This door closes the battery bay in a toy robot's back. Positions are from the bay's centre, depths from the back's outer face.

1. Three AA cells lie crosswise at heights -14.6, 0 and +14.6, their tops 1.95 mm deep.
2. The door lies flush in a recess 1.5 mm deep, x ±29.95, from height -24 to +23. The recess is open at the bottom; below it the back lies 3.5 mm deep.
3. Above the recess, two slots run upward from its edge, each from x 8.8 to 17.2 on its side, between depths 1.4 and 3.7.
4. At height -28.5 a boss with a pilot hole ends 3.35 mm deep. Its screw has a 2.3 mm thread, a shank thinned to 1.6 for 2.6 mm under the head, and a head 4.4 across and 1.9 high.
5. Only a tool opens the door, and the loosened screw stays in it (IEC 62115).
6. It stays shut in a drop with 69 g of cells behind it.
7. Yearly need: 200,000.

One screw has to be enough, so the other end hooks in. Two tabs, 8 mm wide and 1.6 thick, reach 3.4 mm past the upper edge into the slots. Each starts as a ramp on the inner face, which lets it pass the top cell.

The door is a 1.5 mm plate of moulded ABS. That is too thin to sink a screw head 1.9 mm high, so a hub 7.6 mm wide stands 1.85 mm proud inside and rests on the boss. The well leaves a 1.4 mm floor under the head, and the head ends just below the surface.

The hole in that floor is 1.9 mm. The thinned shank turns freely in it, but the 2.3 mm thread can't drop back through. The screw is turned through once, at assembly.

A rounded ear carries the screw below the cells. Three low ribs, 0.4 mm proud, give the thumb a hold.

CAD program (CadQuery, mm):

```python
"""Battery door, where it lies in the robot: z up, +y to the rear. The bay's centre is at x = 0, z = 109, the back's outer face at y = 30.5."""

import cadquery as cq

DRAFT = 1
WELL_D, PILLAR_D = 5.1, 7.6
BACK_Y = 30.5
DOOR_T = 1.5
BAY_Z = 109
DOOR = (-29.8, 29.8, BAY_Z - 23.7, BAY_Z + 22.9, 1.5)  # from x, to x, from z, to z, corner radius
DOOR_HUB, DOOR_SEAT, DOOR_HOLE_D = 1.85, 1.4, 1.9  # a hub on the door sinks the screw's head; the thread is wider than the hole, so the screw stays in the door (IEC 62115)
DOOR_SCREW = (0, BACK_Y - DOOR_T - DOOR_HUB, 80.5)
DOOR_TAB, DOOR_TAB_T, DOOR_TAB_L = (9, 17), 1.6, 3.4  # from x, to x; thickness; reach past the door's edge

inner, edge = BACK_Y - DOOR_T, DOOR[3]


def plate(x0, x1, z0, z1, r):
    """A rounded plate as thick as the door, narrowing by the draft to the outer face."""
    outline = cq.Sketch().rect(z1 - z0, x1 - x0).vertices().fillet(r)
    return (
        cq.Workplane("ZX", origin=((x0 + x1) / 2, inner, (z0 + z1) / 2))
        .placeSketch(outline)
        .extrude(DOOR_T, taper=DRAFT)
    )


door_hub = (
    cq.Workplane("XZ", origin=(0, inner + 0.1, DOOR_SCREW[2]))
    .circle(PILLAR_D / 2)
    .extrude(DOOR_HUB + 0.1, taper=DRAFT)
)

door_well = (
    cq.Workplane("XY", origin=DOOR_SCREW)
    .polyline([
        (0, -1),
        (DOOR_HOLE_D / 2, -1),
        (DOOR_HOLE_D / 2, DOOR_SEAT),
        (WELL_D / 2, DOOR_SEAT),
        (WELL_D / 2 + 0.05, 4),
        (0, 4),
    ])
    .close()
    .revolve(360, (0, 0), (0, 1))
)

tabs = (
    cq.Workplane("YZ", origin=(DOOR_TAB[0], 0, 0))
    .polyline([
        (inner, edge - 3.6),
        (inner, edge + DOOR_TAB_L),
        (inner - DOOR_TAB_T, edge + DOOR_TAB_L),
        (inner - DOOR_TAB_T, edge - 0.6),
    ])  # its ramp passes the top cell
    .close()
    .extrude(DOOR_TAB[1] - DOOR_TAB[0])
    .edges("|X and >Z")
    .fillet(0.4)
    .mirror("YZ", union=True)
)

# thumb grip
ribs = cq.Sketch().rarray(3, 1, 3, 1).rect(1.2, 15.2).reset().vertices().fillet(0.54)
grip = (
    cq.Workplane("ZX", origin=(0, BACK_Y - 0.2, 94))
    .placeSketch(ribs)
    .extrude(0.6, taper=10)
)

result = (
    plate(*DOOR)
    .union(plate(-5.5, 5.5, DOOR_SCREW[2] - 4.5, DOOR[2] + 5, 4))
    .union(door_hub)
    .union(tabs)
    .cut(door_well)
    .union(grip)
)
```
